- Between a dust-bag chamber and its hinged lid there must be an airtight seat. This part provides it, and carries the hinge.
- Datum: x from the centreline, y back from the front, z up from the chamber's top edge. Millimetres.
- Chamber: 240.5 × 155.5 outside, corner radius 14, wall 3. The joint is never opened again.
- Lid: its edge comes down to z 7; its wall lies 0.2 inside to 2 outside a 240 × 155 outline. Its foam gasket covers a band 4 to 10 inside that outline. Ribs 1.5 thick hang from it through the opening down to z 0, their ends 11.6 inside the outline: eight from front to back at x ±14, ±42, ±70 and ±98, and two across at y 51 and 104.
- Hinge axis: y 160.5, z 3. At x ±70 the lid has four lugs, 3 wide at 6.6 pitch, on a 2 × 30 pin. It opens 100° and must stop there; its rear face is at y 157.
- Lid magnets, 6 × 2, at (±56, 16), faces at z 7; they need partners.
- Suction 16 kPa: 510 N on the lid.
- The bag passes through. 60,000 a year.

A gasket seat has to reach inward over the chamber, where it would trap a deep mould's core. As a separate ring it moulds easily in ABS, and is then welded on. A lip 1.1 mm thick and 2.5 deep centres it inside the chamber's wall.

The seat is a 2 mm flange that ends 11 mm inside the outline, 1 mm past the gasket. If the gasket carried all 510 N over its 734 mm, the flange would bend at 3 MPa. The suction also draws the chamber's walls inward, and the ring with them; after 0.6 mm the flange's edge leans on the ends of the lid's ribs, which prop it. The outside flares by 1.1 mm toward the top, so the lid's wall has an edge to rest on.

Each hinge has five knuckles between and beside the lid's four lugs, with 0.3 mm of gap. Their 1.97 mm bores grip the pin. Tails on the knuckles meet the lid's rear face at 100°, and run 12 mm down the chamber's back to take that load.

Ears on the flange's inner edge hold the two magnets. The moulding gate has its own tab, so its scar stays off the seat.

CAD program (CadQuery, mm):

```python
"""Dock rim. Here the front lies at y 164, and the chamber's top edge at z 256.5."""

from math import cos, radians, sin, tan
import cadquery as cq


def polar(radius, angle, centre=(0, 0)):
    return centre[0] + radius * cos(radians(angle)), centre[1] + radius * sin(radians(angle))


def pair(*points):
    """Each point, and its twin at -x."""
    return [(side * x, y) for x, y in points for side in (1, -1)]


def slope(angle):
    return tan(radians(angle))


WALL = 2
DRAFT = 0.6
RIM_GATE = (0, 180)
MAGNET_SEAT = 6.1
DOCK_X = 120
DOCK_Y = (164, 319)
DOCK_CORNER = 14
FOOT = 1.5
SEAM, RIM_SEAM, LID_EDGE, OVERHANG = 116, 256.5, 263.5, 2
BAG_WALL = 3
HINGE = (324.5, 259.5)
HINGE_X = 70
HINGE_PITCH = 6.6
HINGE_BORE = 1.97
LID_LUGS = 4
LID_SWING = 100
LID_MAGNETS = pair((56, 180))
RIM_FLANGE = 11


def dock_inset(z):
    """How far the chamber's wall stands inside the outline at a height; below zero, outside it."""
    return (SEAM - FOOT - abs(z - SEAM)) * slope(DRAFT)


def level(z):
    return cq.Workplane("XY", origin=(0, 0, z))


def dock_plan(inset):
    return (
        cq.Sketch()
        .push([(0, (DOCK_Y[0] + DOCK_Y[1]) / 2)])
        .rect(2 * (DOCK_X - inset), DOCK_Y[1] - DOCK_Y[0] - 2 * inset)
        .reset()
        .vertices()
        .fillet(DOCK_CORNER - inset)
    )


def hinge_places(count):
    """So many leaves, 3 wide, at each of the two hinges."""
    return [(x - 1.5, x + 1.5) for side in (1, -1) for x in (side * HINGE_X + (k - (count - 1) / 2) * HINGE_PITCH for k in range(count))]


inset, (y, z) = dock_inset(RIM_SEAM), HINGE
back, gap = DOCK_Y[1] - inset + 0.02, y - DOCK_Y[1] - OVERHANG  # from the hinge to the lid's rear face
stop = [polar(along, 90 - LID_SWING, polar(gap, 180 - LID_SWING, HINGE)) for along in (6, 9)]
knuckle = [
    (DOCK_Y[1] - 1, RIM_SEAM),
    (back, RIM_SEAM),
    (back + 12 * slope(DRAFT), RIM_SEAM - 12),
    (back + 1.5, RIM_SEAM - 12),
    (stop[1][0], RIM_SEAM),
    stop[1],
    stop[0],
    (y + 1, z + 2.8),
    (DOCK_Y[1] - 1, z + 2.8),
]

rim = level(LID_EDGE).placeSketch(dock_plan(inset - 1.1)).extrude(RIM_SEAM - LID_EDGE, taper=9)

for near, far in hinge_places(LID_LUGS + 1):  # knuckles, whose tails stop the open lid
    leaf = (
        level(LID_EDGE)
        .center((near + far) / 2, (DOCK_Y[1] - 2 + y + 15) / 2)
        .rect(far - near, y + 15 - (DOCK_Y[1] - 2))
        .extrude(RIM_SEAM - 13 - LID_EDGE, taper=DRAFT)
    )
    profile = cq.Workplane("YZ", origin=(near - 1, 0, 0)).polyline(knuckle).close().extrude(far - near + 2)
    rim = rim.union(profile.intersect(leaf))

# the lip below the seam, and the pocket that runs up through it to the flange
lip = 2.5
rim = rim.union(level(RIM_SEAM).placeSketch(dock_plan(inset + BAG_WALL + 0.1)).extrude(-lip, taper=DRAFT))
rim = rim.cut(
    level(RIM_SEAM - lip)
    .placeSketch(dock_plan(inset + BAG_WALL + 1.2 - lip * slope(DRAFT)))
    .extrude(LID_EDGE - WALL - RIM_SEAM + lip, taper=DRAFT)
)
rim = rim.cut(level(LID_EDGE - WALL).placeSketch(dock_plan(RIM_FLANGE)).extrude(WALL))

# ears for the magnets
rim = rim.union(
    level(LID_EDGE)
    .pushPoints([(mx, my - 2.5) for mx, my in LID_MAGNETS])
    .slot2D(5 + 9, 9, 90)
    .extrude(-3.2, taper=DRAFT)
)
# a tab that keeps the sprue's scar off the gasket's seat
rim = rim.union(
    level(LID_EDGE)
    .pushPoints([(RIM_GATE[0], RIM_GATE[1] - 3.5)])
    .slot2D(7 + 9, 9, 90)
    .extrude(-WALL, taper=DRAFT)
)
rim = rim.cut(level(LID_EDGE - 2).pushPoints(LID_MAGNETS).circle(MAGNET_SEAT / 2).extrude(2))
rim = rim.cut(
    cq.Workplane("YZ", origin=(-DOCK_X, 0, 0)).pushPoints([HINGE]).circle(HINGE_BORE / 2).extrude(2 * DOCK_X)
)

result = rim
```
